Closing the rear of a servo motor to IP65, this part shelters an encoder at about 90 °C; 60,000 are made a year. Positions are from the shaft axis and the bracket's rear face, which is 80 mm square with recessed corners. M3 threads lie at (22, 36) mm and its three quarter turns. At (−22, 36) and its quarter turns, screw heads 7 mm across stand 2.5 mm high. A lip of 34 mm outer radius rises 1.5 mm. A flat gasket 1 mm thick is to be squeezed to 0.8 mm. The encoder's 55 mm board and sockets reach 22 mm from the face; up to 39 mm is free. A 6.5 mm lead leaves on the +y side, leaning 30 degrees forward from the radial. Its clamp needs a face 23 × 18.7 mm, with two 2.2 mm tapping screws 16 mm apart, 8.9 mm deep, with sealing washers under their heads, and a way for a plug 8.1 × 2.6 mm. A ferrule crimped on the lead, 8.8 mm across its corners, reaches 4 mm in from that face.

A deep, thin shell with many corners suits moulding, and flame-retardant PBT with 30% glass stays stiff at 90 °C. Walls are 2 mm, but 3 to 4 mm between the hump's hollow and the encoder's room. The mould parts at the mouth, stepping up round the notches and along the edges of the hump's front slope to its ridge, with 1.5 degrees of draft round the body.

The outline follows the bracket. Four lobes carry bosses for the M3 screws, and the other four are notched at the mouth to clear the bracket's screw heads. Pads 0.8 mm high round the cover screws meet the bracket and stop the gasket's squeeze, so tightening cannot crush it.

The middle of the rear face stands 25.2 mm from the mouth and slopes down to screw lands at 21.7 mm. That leaves about 2 mm above the sockets.

For the lead, a hump 23 mm wide rises on one side with a 30 degree front slope. It is hollowed, with a rib on each cheek for the clamp's screws. A 9 mm hole lets the plug through and clears the ferrule by 0.1 mm all round. This hole and the two 1.8 mm pilots lie across the mould's opening direction, so they are drilled in a jig. The pilots break through to the encoder's room, so the washers under the screws' heads must keep the water out.

The model, in build123d:

```python
"""Encoder cover.

z runs to the rear from the cover's mouth, which lies 0.8 behind the bracket's rear face.
BRACKET_Z, LAND_Z and BODY_L are counted from the face of the motor's front flange.
"""

import math
from build123d import *

BRACKET_Z = 81.5
BRACKET_T = 4.5
COVER_GAP = 0.8  # the cover's gasket as squeezed
COVER_Z = BRACKET_Z + BRACKET_T + COVER_GAP
LAND_Z = 108.5  # the cover screws bear here
BODY_L = 112
SIDE = 80
HALF = SIDE / 2
RECESS = 26
RECESS_R = 9
LOBE_R = 3
LOBE_ALONG, LOBE_OUT = 22, 36
QUARTERS = (0, 90, 180, 270)
DRAFT = 1.5
CORE_DRAFT = 1
LEAD = 0.5
BLEND = 0.5  # inside corners of castings and mouldings
CLEAR = {2.2: 2.4, 3: 3.4, 4: 4.5}  # clearance holes
TAPPING_PILOT = 1.8
LIP_R = (32, 34)
WALL = 2
COVER_L, COVER_LAND = BODY_L - COVER_Z, LAND_Z - COVER_Z
CROWN_R = (25, 35)
COVER_EDGE_R = 1
COVER_NOTCH_R, COVER_NOTCH_SHIFT, COVER_NOTCH_L = 4.4, 1.6, 5.1
COVER_BOSS_R, STOP_PAD_R = 4.5, 2.5
HUMP_W, HUMP_RIDGE, HUMP_SLOPE = 23, 16.2, 30
HUMP_FLOOR, HUMP_HOLE, HUMP_RIB, HUMP_RIB_GAP = 1, (9, 13), (2.6, 6), 11  # the board's plug passes the hole
OUTLET_AT, OUTLET_SCREWS, OUTLET_PILOT_L = 10, 16, 9.5
LOW = (Align.CENTER, Align.CENTER, Align.MIN)


def tan(degrees):
    return math.tan(math.radians(degrees))


def polar(radius, degrees):
    return radius * math.cos(math.radians(degrees)), radius * math.sin(math.radians(degrees))


HOUSING_SCREWS = [Rot(0, 0, turn) * Pos(-LOBE_ALONG, LOBE_OUT) for turn in QUARTERS]
COVER_SCREWS = [Rot(0, 0, turn) * Pos(LOBE_ALONG, LOBE_OUT) for turn in QUARTERS]
COVER_NOTCHES = [screw * Pos(COVER_NOTCH_SHIFT, 0) for screw in HOUSING_SCREWS]
OUTLET_FACE = Plane(origin=(0, HALF, 0), x_dir=(-1, 0, 0), z_dir=(0, *polar(1, -HUMP_SLOPE))).location * Pos(0, OUTLET_AT)


def outline(points, plane=Plane.XY):
    with BuildSketch(plane) as sketch:
        with BuildLine():
            Polyline(*points, close=True)
        make_face()
    return sketch.sketch


def half_section(points):
    """Radii and heights, to be revolved about z."""
    return outline(points, Plane.XZ)


def lobed(inset=0.0, z=0.0):
    """The body's section, or a line that runs inside it."""
    side, recess = HALF - inset, RECESS - inset
    with BuildSketch(Plane.XY.offset(z)) as sketch:
        Rectangle(2 * side, 2 * recess)
        Rectangle(2 * recess, 2 * side)
        fillet([v for v in sketch.vertices() if max(abs(v.X), abs(v.Y)) > side - LEAD], max(LOBE_R - inset, LEAD))
        fillet([v for v in sketch.vertices() if max(abs(v.X), abs(v.Y)) < recess + LEAD], RECESS_R + inset)
    return sketch.sketch


def corner_bay(screw, radius, z=0.0):
    """Room round a lobe's screw, open to the flat and to the recess beside it."""
    way = math.copysign(1, (Rot(0, 0, -screw.orientation.Z) * screw).position.X)
    reach = HALF - RECESS
    with BuildSketch(Plane(screw).offset(z)) as sketch:
        with Locations((way * (reach - radius) / 2, (reach - radius) / 2)):
            RectangleRounded(reach + radius, reach + radius, radius)
    return sketch.sketch


def crown(wall=0.0):
    """The cover's rear face, or the room under it: flat in the middle, sloping to the screw lands."""
    back = wall * (COVER_L - COVER_LAND) / (CROWN_R[1] - CROWN_R[0]) / 2
    return half_section([(0, COVER_LAND - wall), (CROWN_R[1] - back, COVER_LAND - wall), (CROWN_R[0] - back, COVER_L - wall), (0, COVER_L - wall)])


def hump_height(z):
    return HALF + (HUMP_RIDGE - abs(z - HUMP_RIDGE)) * tan(HUMP_SLOPE)


def hump_plan(wall=0.0):
    """What lies between the hump's drafted cheeks."""
    corners = [(way * (HUMP_W / 2 - wall - z * tan(CORE_DRAFT)), z) for way, z in ((-1, 0), (1, 0), (1, COVER_L), (-1, COVER_L))]
    with BuildPart() as plan:
        extrude(outline(corners, Plane.XZ), amount=SIDE, both=True)
    return plan.part


def cover_skin():
    """The cover as a solid."""
    with BuildPart() as hump:
        side = [*[(hump_height(z), z) for z in (0, HUMP_RIDGE, COVER_L)], (0, COVER_L), (0, 0)]
        extrude(outline(side, Plane.YZ), amount=HUMP_W, both=True)
        add(hump_plan(), mode=Mode.INTERSECT)
    with BuildPart() as skin:
        loft([lobed(), lobed(COVER_LAND * tan(DRAFT), COVER_LAND)], ruled=True)
        fillet(skin.edges().group_by(Axis.Z)[-1], COVER_EDGE_R)
        revolve(crown(), Axis.Z)
        add(hump.part)
    return skin.part


def cover_room():
    """The room for the encoder, between the screw bosses and the walls round the notches."""
    deep = COVER_LAND - WALL
    with BuildPart() as room:
        loft([lobed(WALL), lobed(WALL + deep * tan(DRAFT), deep)], ruled=True)
        fillet(room.edges().group_by(Axis.Z)[-1], BLEND)
        for screws, radius in ((COVER_NOTCHES, COVER_NOTCH_R + WALL), (COVER_SCREWS, COVER_BOSS_R)):
            for screw in screws:
                loft([corner_bay(screw, radius), corner_bay(screw, radius + deep * tan(CORE_DRAFT), deep)], ruled=True, mode=Mode.SUBTRACT)
        revolve(half_section([(0, deep), (LIP_R[1] - LEAD, deep), (CROWN_R[0] - LEAD, COVER_L - WALL), (0, COVER_L - WALL)]), Axis.Z)
        with BuildSketch(Plane.XY.offset(deep - WALL)):
            Rectangle(HUMP_W - 2 * WALL - LEAD, HALF - WALL - deep * tan(DRAFT), align=(Align.CENTER, Align.MIN))
        extrude(amount=COVER_L - deep, taper=DRAFT)
    return room.part


def lobe_pocket(screw):
    deep = COVER_LAND - WALL
    with BuildPart() as pocket:
        loft([lobed(WALL), lobed(WALL + deep * tan(DRAFT), deep)], ruled=True)
        extrude(corner_bay(screw, COVER_NOTCH_R), amount=deep, taper=DRAFT, mode=Mode.INTERSECT)
    return pocket.part


def hump_pocket():
    """Hollows the hump from the front, behind the outlet, and leaves a rib on each cheek for the outlet's screws."""
    floor, end, lean = HALF + HUMP_FLOOR, COVER_L - WALL, CORE_DRAFT / 2
    roof = lambda z: hump_height(HUMP_RIDGE) - WALL / math.cos(math.radians(HUMP_SLOPE)) - (z - HUMP_RIDGE) * tan(HUMP_SLOPE)
    low, high = HUMP_RIB
    with BuildPart() as pocket:
        extrude(outline([(floor, 0), (floor + end * tan(lean), end), (roof(end), end), (roof(0), 0)], Plane.YZ), amount=HUMP_W, both=True)
        add(hump_plan(WALL), mode=Mode.INTERSECT)
        with BuildSketch(Plane.XY.offset(end)):
            with Locations((0, HALF + (low + high) / 2)), GridLocations(HUMP_RIB_GAP + HUMP_W / 2, 0, 2, 1):
                Rectangle(HUMP_W / 2, high - low)
        extrude(amount=end, dir=(0, 0, -1), taper=lean, mode=Mode.SUBTRACT)
    return pocket.part


OUTLET_HOLES = [(OUTLET_FACE, *HUMP_HOLE), *[(OUTLET_FACE * Pos(way * OUTLET_SCREWS / 2, 0), TAPPING_PILOT, OUTLET_PILOT_L) for way in (1, -1)]]


def cover_moulding():
    with BuildPart() as cover:
        add(cover_skin())
        add(cover_room(), mode=Mode.SUBTRACT)
        add(hump_pocket(), mode=Mode.SUBTRACT)
        for screw in COVER_NOTCHES:
            extrude(corner_bay(screw, COVER_NOTCH_R), amount=COVER_NOTCH_L, taper=DRAFT, mode=Mode.SUBTRACT)
            # The lobe behind the notch is cored out
            add(lobe_pocket(screw), mode=Mode.SUBTRACT)
        # Pads that stop the gasket's squeeze
        with Locations(Pos(0, 0, -COVER_GAP)), Locations(*COVER_SCREWS):
            Cylinder(STOP_PAD_R, COVER_GAP, align=LOW)
            Cone(CLEAR[3] / 2 + 0.1, CLEAR[3] / 2 - 0.1, COVER_LAND + COVER_GAP, align=LOW, mode=Mode.SUBTRACT)
    return cover.part


with BuildPart() as cover:
    add(cover_moulding())
    for place, d, deep in OUTLET_HOLES:
        with Locations(place * Pos(0, 0, -deep)):
            Cylinder(d / 2, deep + LEAD, align=LOW, mode=Mode.SUBTRACT)
            Cone(d / 2, 0, d / 2 / tan(59), rotation=(180, 0, 0), align=LOW, mode=Mode.SUBTRACT)

result = cover.part
```
